The yoke holds an encoder's optics above and below a glass scale and yaws ±1.9°. Datum: middle of the fixed block's lower back edge; x along the scale, y toward it, z up; mm.

- Pin: 5.97, upright at (0, 7.5); M3 screw from behind, z 12.
- Fixed block: pocket x ±6.5, z 5.5–18.5, from y 1.1; front y 12. A 0.5 washer lies above the lug.
- Scale: z 9.87–11.87, from y 16.4 outward; 0.3 air.
- Axis (0, 19): lens cell M9 × 0.5, z 14.6–18.6; LED board 19 × 7.6, underside z 20, M2 screws x ±6.8, shift 0.25; grating 7 × 6.2 × 1.1, corners R2, top z 9.4; detector board 11.4 × 7.6, centre x −1.5, top z 6.4. Two of the cable's cores run up to the LED board.
- Cable fitting: 6 bore, x 6.5–14.5, y 18.5, z 5.75; M2 screw from behind, x 7.8.
- Behind: pad 2.5 × 1 at x 5.5, z 3.7; 16 N spring at x −11, z 16.4.
- Covers: 0.5 sheet; the lower hooks into the −x end, M2 at x −9.6.
- 300 yearly.

Lens and grating must keep their angle to each other, so I mill both jaws, web and lug from one piece of 6061 and anodise it. A screwed joint could tilt the beam.

The jaws are 29 × 12 × 8 mm with a 5 mm slot between them. The web is 3.2 mm thick and 0.7 mm short of the scale. It is only 11 mm long: over the full 29 mm its corner would swing 0.48 mm closer and leave too little air.

The grating's seat is milled through the lens's hole. It gives 0.03 mm of play between the side walls, which holds the lines within about 0.6°. The LED board's pocket leaves 0.3 mm all round for its shift. A 1.6 mm hole through the web passes the two cores.

The lug is 12.5 mm high, so the washer fits above it in the 13 mm pocket. Rebates 0.5 mm deep take the covers flush, and the −x end has a recess with side notches for the lower cover's hook.

The part in build123d (millimetres):

```python
"""Yoke."""

from build123d import *

BLOCK_W = 12
BLOCK_H = 24
MOUTH = 0.4  # chamfer round the lug's back end
PIVOT_Y = 7.5
PIVOT_D = 6
SET_THREAD = 3
ADJUST_X = 5.5
POCKET_H = 13
WAVE_H = 0.5
MID_Z = BLOCK_H / 2
JAW_L, JAW_W, JAW_H, SLOT, GAP = 29, 12, 8, 5, 0.5
JAW_BACK = BLOCK_W + GAP
JAW_Y = JAW_BACK + JAW_W / 2
SLOT_Z = MID_Z - SLOT / 2
YOKE_BOTTOM, YOKE_TOP = SLOT_Z - JAW_H, SLOT_Z + SLOT + JAW_H
LUG_L, LUG_H, LUG_Y, LUG_Z = 9, POCKET_H - WAVE_H, 1.5, MID_Z - POCKET_H / 2
WEB_L, WEB_T, WEB_R = 11, 3.2, 2.1  # joins the jaws behind the scale's edge
PAD_T = 1
PAD_SEAT_D = 2.55
PAD_Z = 3.7
COVER_T = 0.5
REBATE_W = 11
RECESS_DEPTH = 1
RECESS_TOP = SLOT_Z - 0.5
RECESS_R = 2
BEND_PLAY = 0.35  # for sizes that pass through the lower cover's bend
TAB_Z = YOKE_BOTTOM + 2.2
TAB_H = 0.8
TAB_NOTCH_H = TAB_H + 2 * BEND_PLAY
COVER_SCREW_X = -9.6
COVER_THREAD = 2
JAW_SINK_D = 2.7
COVER_TAP_DEPTH = 4.5
COVER_DRILL_DEPTH = 5.5
CABLE_Z = (YOKE_BOTTOM + COVER_T + SLOT_Z) / 2
AXIS_Y, ROOM_R = JAW_BACK + 6.5, 1.6  # the optical axis; the scale's edge runs 2.6 behind it
CARD_W = 7.6
CELL_THREAD = 9
CELL_PITCH = 0.5
CELL_Z = SLOT_Z + SLOT + 0.1
CELL_CLEAR_D, CELL_TAP_Z, CELL_DRILL_Z = 9.1, SLOT_Z + SLOT - 2 * CELL_PITCH, SLOT_Z + 0.5
LENS_RIM = 1
LENS_CAP = 1.6
LENS_Z = CELL_Z + LENS_CAP + 0.1
BACK_FOCUS = 3.3
LED_DIE = 0.6
EMITTER_Z = LENS_Z + LENS_RIM + BACK_FOCUS - LED_DIE  # the board's lower face
EMITTER_L, EMITTER_SHIFT = 19, 0.25
EMITTER_SCREWS, EMITTER_THREAD, EMITTER_TAP_DEPTH, EMITTER_DRILL_DEPTH = [(-6.8, 0), (6.8, 0)], 2, 3.6, 4.2
LEAD_X, LEAD_Y, LEAD_HOLE_D, BAY_D, BAY_OFFSET = -4, JAW_BACK + 1.8, 1.6, 3, 0.6  # the LED's two cores rise through the web
GLASS = (7, 6.2)
GLASS_T = 1.1
GLASS_PLAY = (0.2, 0.03)
GLASS_Z = SLOT_Z - 0.1 - GLASS_T  # its chromium face lies just under the jaw's
WINDOW_L, DIE_ROOM_W, DIE_ROOM_Z, DIE_ROOM_ENDS = 5.2, 6.6, GLASS_Z - 0.8, (-6.8, 7)
DETECTOR_L, DETECTOR_X, DETECTOR_PLAY, DETECTOR_Z = 11.4, -1.5, 0.1, DIE_ROOM_Z - 1.1  # the board's upper face
CABLE_BORE = 6
SPIGOT_L = 1
BARREL_L = 4.5
COLLAR_L = 2.5
NECK_Z = 1.3
FERRULE_THREAD = 2
FERRULE_L = COLLAR_L + BARREL_L
FERRULE_X = JAW_L / 2 - SPIGOT_L - FERRULE_L  # the bore's floor
PITCH = {2: 0.4, 2.5: 0.45, 3: 0.5}  # ISO coarse threads
ON_FLOOR = (Align.CENTER, Align.CENTER, Align.MIN)
BAY = (LEAD_X, LEAD_Y + BAY_OFFSET)


def panel(length, width, r):
    with BuildSketch(mode=Mode.PRIVATE) as outline:
        RectangleRounded(length, width, r)
    return outline.face()


def turned(*profile):
    """A solid of (radius, z) points turned about z."""
    with BuildPart(mode=Mode.PRIVATE) as solid:
        with BuildSketch(Plane.XZ):
            Polygon(*profile, align=None)
        revolve()
    return solid.part


def tapped_hole(d, tapped, deep):
    """The room of a blind tapped hole under z = 0, with the drill's point."""
    core = (d - PITCH[d]) / 2
    return turned((0, 0), (d / 2, 0), (d / 2, -tapped), (core, -tapped), (core, -deep), (0, -deep - 0.6 * core))


def jaw_room(z, length, width, x=0):
    """The floor of a pocket in a jaw."""
    return Pos(x, AXIS_Y, z) * panel(length, width, ROOM_R)


def upper_room():
    play = 2 * EMITTER_SHIFT + 0.1
    return jaw_room(EMITTER_Z, EMITTER_L + play, CARD_W + play)


def glass_seat():
    return jaw_room(GLASS_Z, *(size + play for size, play in zip(GLASS, GLASS_PLAY)))


def lower_rooms():
    """For the board, and the window under the grating."""
    left, right = DIE_ROOM_ENDS
    return [jaw_room(DETECTOR_Z, DETECTOR_L + 2 * DETECTOR_PLAY, CARD_W + 2 * DETECTOR_PLAY, DETECTOR_X),
            jaw_room(DIE_ROOM_Z, right - left, DIE_ROOM_W, (left + right) / 2),
            jaw_room(GLASS_Z, WINDOW_L, GLASS[1])]


def slot_ends():
    """Where the slot runs through to the jaws' back, on both sides of the web."""
    return [Plane.XZ.offset(-JAW_BACK) * Pos(side * (WEB_L + JAW_L / 2) / 2, MID_Z) * panel(JAW_L / 2, SLOT, WEB_R) for side in (-1, 1)]


def flap_recess():
    """The floor of the recess in the lower jaw's end, open downward."""
    floor = Plane.YZ.offset(RECESS_DEPTH - JAW_L / 2)
    return floor * Pos(JAW_Y, RECESS_TOP - JAW_W / 2) * panel(REBATE_W, JAW_W, RECESS_R)


with BuildPart() as yoke:
    with Locations((0, LUG_Y, LUG_Z)):
        Box(LUG_L, JAW_BACK - LUG_Y, LUG_H, align=(Align.CENTER, Align.MIN, Align.MIN))
    chamfer(yoke.edges().group_by(Axis.Y)[0], MOUTH)
    with Locations((0, JAW_Y, YOKE_BOTTOM), (0, JAW_Y, YOKE_TOP - JAW_H)):
        Box(JAW_L, JAW_W, JAW_H, align=ON_FLOOR)
    with Locations((0, JAW_BACK + WEB_T / 2, MID_Z)):
        Box(JAW_L, WEB_T, SLOT)
    extrude(slot_ends(), WEB_T, (0, 1, 0), mode=Mode.SUBTRACT)
    with Locations((0, PIVOT_Y)):
        Hole(PIVOT_D / 2)
    with Locations((0, JAW_Y, YOKE_BOTTOM), (0, JAW_Y, YOKE_TOP - COVER_T)):
        Box(JAW_L, REBATE_W, COVER_T, align=ON_FLOOR, mode=Mode.SUBTRACT)
    # Upper jaw: emitter board and lens; the grating's seat is milled through the lens's hole
    extrude(upper_room(), JAW_H, (0, 0, 1), mode=Mode.SUBTRACT)
    with Locations((0, AXIS_Y, YOKE_TOP)):
        for d, z in [(CELL_CLEAR_D, EMITTER_Z), (CELL_THREAD, CELL_TAP_Z), (CELL_THREAD - CELL_PITCH, CELL_DRILL_Z)]:
            Hole(d / 2, YOKE_TOP - z)
    extrude(glass_seat(), SLOT, (0, 0, 1), mode=Mode.SUBTRACT)
    with Locations(*[(x, AXIS_Y + y, EMITTER_Z) for x, y in EMITTER_SCREWS]):
        add(tapped_hole(EMITTER_THREAD, EMITTER_TAP_DEPTH, EMITTER_DRILL_DEPTH), mode=Mode.SUBTRACT)
    # From jaw to jaw: the hole for the LED's cores, with a bay at each end
    with Locations((LEAD_X, LEAD_Y)):
        Hole(LEAD_HOLE_D / 2)
    with Locations(*[(*BAY, z) for z in (EMITTER_Z, DETECTOR_Z - JAW_H)]):
        Cylinder(BAY_D / 2, JAW_H, align=ON_FLOOR, mode=Mode.SUBTRACT)
    # Lower jaw: detector board, cover and cable
    extrude(lower_rooms(), JAW_H, (0, 0, -1), mode=Mode.SUBTRACT)
    extrude(flap_recess(), RECESS_DEPTH, (-1, 0, 0), mode=Mode.SUBTRACT)
    with Locations((-JAW_L / 2, JAW_Y, TAB_Z)):
        Box(2 * RECESS_DEPTH, JAW_W, TAB_NOTCH_H, mode=Mode.SUBTRACT)
    with Locations(Pos(COVER_SCREW_X, JAW_Y, YOKE_BOTTOM + COVER_T) * Rot(X=180)):
        add(tapped_hole(COVER_THREAD, COVER_TAP_DEPTH, COVER_DRILL_DEPTH), mode=Mode.SUBTRACT)
        CounterSinkHole(COVER_THREAD / 2, JAW_SINK_D / 2, COVER_TAP_DEPTH, 90)
    with BuildSketch(Plane.YZ.offset(JAW_L / 2)), Locations((JAW_Y, CABLE_Z)):
        Circle(CABLE_BORE / 2)
    extrude(amount=FERRULE_X - JAW_L / 2, mode=Mode.SUBTRACT)
    # Holes from the back
    with Locations(Plane.XZ.offset(-JAW_BACK)):
        with Locations((ADJUST_X, PAD_Z)):
            Hole(PAD_SEAT_D / 2, PAD_T)
        with Locations((FERRULE_X + NECK_Z, CABLE_Z)):
            Hole(FERRULE_THREAD / 2, JAW_W / 2)
    with Locations(Plane.XZ.offset(-LUG_Y)), Locations((0, MID_Z)):
        Hole(SET_THREAD / 2, PIVOT_Y - LUG_Y)

result = yoke.part
```
